Two flat side plates hold the fingers of a small air gripper; design one that serves on both sides, 600 a year. Let z run from the shoulder of the gripper's block toward the fingertips, and x across from the centre line.

The block is 34 mm wide and 12.4 mm thick, and the plates lie on its two faces. It has M3 threads at x ±11, z 7. The fingers, 12 mm thick, swing between the plates on 4 mm m6 pins at x ±8, z 42. The pins must sit tight in the plates.

A 3 mm cross pin, 16 mm long, is pulled from z 34 to z 24 to close the fingers. It must be kept square to the plates while it moves, and it must not fall out. Each finger pin carries up to 300 N, shared by both plates.

Outside, nothing but the finger pins' heads may stand proud, since the gripper reaches between parts. Keep z below 52. Expect dust and some oil.

A flat outline with holes calls for laser cutting. I choose 3 mm C45 steel, zinc plated: half of 300 N on a 4 mm pin in 3 mm of plate is 150/12 = 12.5 MPa, so the press fits stay tight.

The plate is 34 mm wide, as the block is, and runs from z 0.5 to 49. The half millimetre keeps it off the block's shoulder, and 9 mm corner radii slim the end between the fingers.

The cross pin reaches (16 − 12.4)/2 = 1.8 mm into each plate. A groove 3.05 mm wide and 2 mm deep guides its ends from z 23.5 to 34.5, half a millimetre past the stroke at both ends. The last 1 mm of plate shuts the pin in.

The pivot holes are reamed 0.02 mm under size for the pins. The M3 screws are countersunk to 6.9 mm, so their heads lie flush. The plate also has four 3 mm holes. It has none for locating pins, since the block has no hole to take a pin, and they would do no work; the screws' countersunk heads centre the plate on the block's threads.

The model, in CadQuery:

```python
"""Gripper cheek. Its y is the brief's z plus 163; its z runs outward from the face that lies on the block."""

import cadquery as cq

CLEAR = {3: 3.4, 4: 4.5, 5: 5.5, 6: 6.6, 8: 9, 10: 11}
TIGHT = 0.02  # a pressed pin's or ring's hole is so much under
STROKE = 10
BLOCK_FOOT = 163
JAW_WIDTH = 34
CHEEK_THICK = 3
CHEEK_END = 212
CHEEK_SCREWS = (11, 170)
PIVOT = (8, 205)
PIVOT_PIN = 4
CROSS_PIN = 3
CROSS_PIN_Z = 197

CHEEK_SPOTS, PIVOT_SPOTS = ([(side * x, z) for side in (1, -1)] for x, z in (CHEEK_SCREWS, PIVOT))
COUNTERSINK = 6.9  # for ISO 10642 M3
GUIDE_DEEP = 2


def cheek_flat():
    foot = BLOCK_FOOT + 0.5
    return (
        cq.Workplane("XY")
        .center(0, (foot + CHEEK_END) / 2)
        .rect(JAW_WIDTH, CHEEK_END - foot)
        .extrude(CHEEK_THICK)
        .edges("|Z and <Y")
        .fillet(1)
        .edges("|Z and >Y")
        .fillet(9)
    )


def pin_guide():
    """The cross pin's ends run in a groove in each cheek, so the fingers can't twist it."""
    width = CROSS_PIN + 0.05
    return (
        cq.Workplane("XY")
        .center(0, CROSS_PIN_Z - STROKE / 2)
        .slot2D(STROKE + 1 + width, width, 90)
        .extrude(GUIDE_DEEP)
    )


cheek = (
    cheek_flat()
    .cut(pin_guide())
    .faces(">Z")
    .workplane(origin=(0, 0, CHEEK_THICK))
    .pushPoints([(x, z) for x in (-12, 12) for z in (179, 191)])
    .hole(3)
    .pushPoints(PIVOT_SPOTS)
    .hole(PIVOT_PIN - TIGHT)
    .pushPoints(CHEEK_SPOTS)
    .cskHole(CLEAR[3], COUNTERSINK, 90)
)

result = cheek
```
